When a robot arm overruns at teaching speed, something soft must slow it before steel meets steel.
- A steel lug, 12 or 13 mm wide, comes along a groove 14 or 15 mm wide, which curves at a mean radius of 65 or 78.5 mm.
- The piece is bonded to a flat steel wall across the groove, on a ledge beside the hard stop. The wall can stand up to 15 mm from the lug at first touch.
- The hard stop takes over after 3.0 mm of travel at one joint and 2.5 mm at the other.
- Up to then it should absorb about 3 J, and it must recover.
- It may stand up to 11 mm high on its ledge.
- Each robot has four: 3200 a year.

Three joules in 3 mm means an average force of 1000 N, which is a lot for a small block. I use polyurethane with a modulus of about 90 MPa, near 50 Shore D. It is cut from 10 mm sheet by water jet, as a steel-rule die would leave hollow sides in a sheet so hard and thick.

The block is 12 mm long in the direction of the blow, so 3 mm of travel squeezes it by a quarter. It is 11 mm wide and 10 mm high: 1000 N over 110 mm² is an average of 9 MPa.

Rubber keeps its volume and must bulge sideways. In the narrower groove, 14 mm wide, it has 1.5 mm of room on each side at the struck end. The block is straight, while the groove curves and ends in a half round, so on the outer side the room falls to 0.2 mm at the wall, where the bond holds the rubber in. Squeezed by 2.5 mm, its 110 mm² swell to 139 mm², and the groove offers 14 x 11 = 154 mm² above the ledge. The corners have 1 mm radii. The 3 J decide the grade. Polyurethane of 95 Shore A has a modulus of about 45 MPa; even with its stiffening under squeeze, that would give about 2.3 J in 3.0 mm and only 1.5 J in 2.5 mm. Twice the modulus gives about 4.5 J and 3.0 J at the same size, so the shorter travel has nothing to spare. The recovery of so hard a grade has to be tested. The absorbed energy still has to be measured, above all at the joint with only 2.5 mm of travel.

The model, in CadQuery:

```python
"""Stop buffer, of polyurethane with a modulus of about 90 MPa, near 50 Shore D."""

import cadquery as cq

STOP_BUFFER = (12, 11, 10)


def make_stop_buffer():
    """x runs from the bonded wall toward the lug. The hard stop takes over when 3.0 or 2.5 of the 12 mm are squeezed."""
    length, width, height = STOP_BUFFER
    return (
        cq.Workplane("XY")
        .box(length, width, height, centered=(False, True, False))
        .edges("|Z")
        .fillet(1)
    )


result = make_stop_buffer()
```
